Design one double gear for the reduction train of a small servo. It takes torque from a fast pinion and passes it to a slower wheel. Datum: the fixed pin's axis; z from the case's middle plane, mm.

- Pin: Ø2 steel, standing still.
- Incoming pinion: 11 teeth, z 7.8 to 10.7. Reduction here 29:11.
- Outgoing wheel: 29 teeth, z 2.5 to 7.7, also to turn 29:11 slower.
- Both meshes: module 0.4, 25°, centre distance 8; pinions shifted +0.15, wheels −0.15.
- End stops: z 2.3 and 10.7. Case wall 6.4 from the axis.
- Tooth forces at stall: 37 N incoming, 96 N outgoing.
- Grease for plastics, indoor temperatures, 90,000 a year.

The ratios leave no choice of teeth: a 29-tooth wheel and an 11-tooth pinion. What is open is how they share the length, what they are made of and how they are joined.

I mould both as one piece in PA6-GF30, so no press fit has to carry the torque. The wheel takes z 7.9 to 10.5. The pinion runs from there down to 2.4 and covers its partner's full 5.2 mm, because its teeth carry more: 96 N / 5.2 mm = 18 N/mm, against 37 / 2.6 = 14 N/mm on the wheel. With equal widths the pinion would bear 2.6 times the wheel's load per millimetre.

The bore is 2.06 mm, which leaves 0.06 mm of running play, with a small chamfer at the pinion's end to find the pin. Between the stops the gear floats 0.3 mm. The wheel's tips reach 6.14 mm from the axis and so clear the wall.

The part in CadQuery (millimetres):

```python
"""Third gear."""

import math
import cadquery as cq

GEAR_PLAY = 0.06
STAGES = [(0.3, 10, 42), (0.4, 10, 30), (0.4, 11, 29), (0.4, 11, 29), (0.6, 10, 29)]  # module, pinion, wheel
PRESSURE_ANGLE, SHIFT, BACKLASH, ROOT_ROUND = 25, 0.15, 0.14, 0.35  # all but the angle in modules
GEAR_LEVELS = [(10.1, 12.8, 14.2), (7.8, 10.7, 12.6), (2.4, 7.9, 10.5), (-4.5, 2.5, 7.7)]  # pinion's foot, wheel's under and top face
LONG_PIN = (2, 22)
SHORT_PIN = (1.5, 8)
AXLE_D = 3
GEAR_BORES = [d + GEAR_PLAY for d in (SHORT_PIN[0], LONG_PIN[0], LONG_PIN[0], AXLE_D)]


def polar(radius, angle):
    return radius * math.cos(angle), radius * math.sin(angle)


def teeth(module, count, shift, start, end):
    """Involute spur teeth with fully rounded roots, the first one on +X."""
    pressure, pitch = math.radians(PRESSURE_ANGLE), module * count / 2
    base, tip, root = pitch * math.cos(pressure), pitch + module * (1 + shift), pitch - module * (1.25 - shift)
    involute = lambda angle: math.tan(angle) - angle
    thick = (math.pi / 2 + 2 * shift * math.tan(pressure) - BACKLASH / 2) / count
    half = lambda r: thick + involute(pressure) - involute(math.acos(min(base / r, 1)))
    foot, gap = max(base, root + ROOT_ROUND * module), math.pi / count
    flank = (3 * foot + 2 * tip) / 5

    profile = cq.Workplane("XY", origin=(0, 0, start)).moveTo(*polar(foot, -half(foot)))
    for k in range(count):
        middle = 2 * math.pi * k / count
        profile = (
            profile
            .threePointArc(polar(flank, middle - half(flank)), polar(tip, middle - half(tip)))
            .lineTo(*polar(tip, middle + half(tip)))
            .threePointArc(polar(flank, middle + half(flank)), polar(foot, middle + half(foot)))
            .threePointArc(polar(root, middle + gap), polar(foot, middle + 2 * gap - half(foot)))
        )
    return profile.close().extrude(end - start)


k = 2

foot, under, top = GEAR_LEVELS[k]
wheel = teeth(STAGES[k][0], STAGES[k][2], -SHIFT, under, top)
pinion = teeth(STAGES[k + 1][0], STAGES[k + 1][1], SHIFT, foot, under)

result = (
    wheel.union(pinion)
    .faces("<Z")
    .workplane(origin=(0, 0, foot))
    .cskHole(GEAR_BORES[k], GEAR_BORES[k] + 2 * 0.2, 90)
)
```
